- Guides a stem under a wet steel tray and stops its 3 mm stroke. Heights are from the tray's underside.
- Stem: Ø13.92 mm above +3.1, Ø9.92 mm below, in bought bearings 14 x 16 x 6 and 10 x 12 x 6. Its wiper O-ring, at +5.6, needs a Ø14.2 mm bore.
- Spring: Ø13 mm, -8.1 to +3.1.
- Stops: a flat bush at +13.4, a block at -15.6.
- Tray: Ø23 mm hole; on radius 20.5, three 5 mm lamps at 90°, 210°, 330°, and M3 screws midway. A 2 mm gasket is squeezed to 1.6.
- Removable cover ring, bore Ø22.2 mm, +1.5 to +12.5.
- Lamp board at -10.6; four 2.9 mm screws from below, radius 23, at 60°, 120°, 240°, 300°.
- Loads: 200 N down, or 100 N at 59.5 mm off axis.
- 2,000 a year.

An off-centre push makes alignment the main problem. All bores therefore step down from the top, Ø16, 14.2, 12 and 10.6 mm, and are turned in one chucking. The bearings sit at the two ends, 27.5 mm over all, with spring and wiper between them. A 20° lead-in lets the wiper enter unharmed.

Acetal turns cleanly and doesn't corrode in meltwater. The Ø22 mm neck ends at the lower stop; 200 N on its end face is 1.7 MPa. A groove round it takes an O-ring for the cover ring. The Ø18 mm spigot below is the upper stop.

The flange, Ø56 x 9 mm, has through holes for lamps and frame screws. The tray screws get blind holes, Ø4 x 6.2 mm, for pressed-in threaded inserts. The 2.8 mm left below keeps water from passing, and inserts with 1.6 mm heads set the gasket's squeeze.

CAD program (FreeCAD, mm):

```python
"""Guide. Carries both bearings, with wiper and spring between them; its two ends stop the stroke.

z = 0 is the flange's top face, 1.6 mm below the tray's underside; +z is up.
"""

from math import cos, radians, sin, tan

import FreeCAD as App
import Part
from FreeCAD import Vector

LED_CIRCLE_R = 20.5
LED_ANGLE = 90
NUT_BORE = 22.2
BREAK = 0.3
LEAD_IN = 0.7
FLANGE_D, FLANGE_H, NECK_D, NECK_H, SPIGOT_D, SPIGOT_H = 56, 9, 22, 15, 18, 5
UPPER_D = 14
LOWER_D = 10
BEARING_WALL = 1
BEARING_L = 6
UPPER_SEAT, LOWER_SEAT = [d + 2 * BEARING_WALL for d in (UPPER_D, LOWER_D)]
GUIDE_BORE, GUIDE_EYE, GUIDE_FLOOR = 14.2, 10.6, 1.5
RING_CORD = 1.5
RING_GLAND = 1.3
GROOVE_W = 2
NECK_SEAL_AT = 5
NECK_GROOVE_D = NUT_BORE - 2 * RING_GLAND
WIPER_LEAD_L = BREAK / tan(radians(20))  # ISO 3601-2 lead-in at the mouth of the wiper's bore
LED_POCKET, SCREW_CIRCLE_R, SCREW_ANGLE, PILOT_D = 6, 23, 60, 2.3
POST_D = 4
POST_HOLE_L = 6.2
GUIDE_L = NECK_H + FLANGE_H + SPIGOT_H
GUIDE_BORES = [(UPPER_SEAT, BEARING_L), (GUIDE_BORE, GUIDE_L - GUIDE_FLOOR - BEARING_L), (LOWER_SEAT, GUIDE_L - GUIDE_FLOOR), (GUIDE_EYE, GUIDE_L)]


def ring(radius, start, count=3):
    return [Vector(radius * cos(radians(a)), radius * sin(radians(a)), 0) for a in range(start, start + 360, 360 // count)]


LEDS, TRAY_SCREWS = ring(LED_CIRCLE_R, LED_ANGLE), ring(LED_CIRCLE_R, -LED_ANGLE)
GUIDE_SCREWS = ring(SCREW_CIRCLE_R, SCREW_ANGLE, 2) + ring(SCREW_CIRCLE_R, -SCREW_ANGLE, 2)

flange = Part.makeCylinder(FLANGE_D / 2, FLANGE_H, Vector(0, 0, -FLANGE_H))
flange = flange.makeChamfer(BREAK, [e for e in flange.Edges if e.isClosed()])
spigot = Part.makeCylinder(SPIGOT_D / 2, FLANGE_H + SPIGOT_H, Vector(0, 0, -(FLANGE_H + SPIGOT_H)))
neck = Part.makeCylinder(NECK_D / 2, NECK_H)
neck = neck.makeChamfer(LEAD_IN, [e for e in neck.Edges if e.isClosed() and e.CenterOfMass.z > NECK_H / 2])
groove = Part.makeCylinder(NECK_GROOVE_D / 2 + RING_CORD, GROOVE_W, Vector(0, 0, NECK_SEAL_AT)).cut(
    Part.makeCylinder(NECK_GROOVE_D / 2, GROOVE_W, Vector(0, 0, NECK_SEAL_AT))
)
guide = flange.multiFuse([spigot, neck]).removeSplitter().cut(groove)

for d, depth in GUIDE_BORES:
    guide = guide.cut(Part.makeCylinder(d / 2, depth, Vector(0, 0, NECK_H - depth)))

wiper_lead = Part.makeCone(
    GUIDE_BORE / 2, GUIDE_BORE / 2 + BREAK, WIPER_LEAD_L, Vector(0, 0, NECK_H - BEARING_L - WIPER_LEAD_L)
)
guide = guide.cut(wiper_lead)
mouth = Part.makeCone(UPPER_SEAT / 2, UPPER_SEAT / 2 + BREAK, BREAK, Vector(0, 0, NECK_H - BREAK))
guide = guide.cut(mouth)

down = Vector(0, 0, -1)
holes = [Part.makeCylinder(LED_POCKET / 2, FLANGE_H, p, down) for p in LEDS]
holes += [Part.makeCylinder(PILOT_D / 2, FLANGE_H, p, down) for p in GUIDE_SCREWS]
holes += [Part.makeCylinder(POST_D / 2, POST_HOLE_L, p, down) for p in TRAY_SCREWS]
guide = guide.cut(holes).removeSplitter()

result = guide
Part.show(result)
```
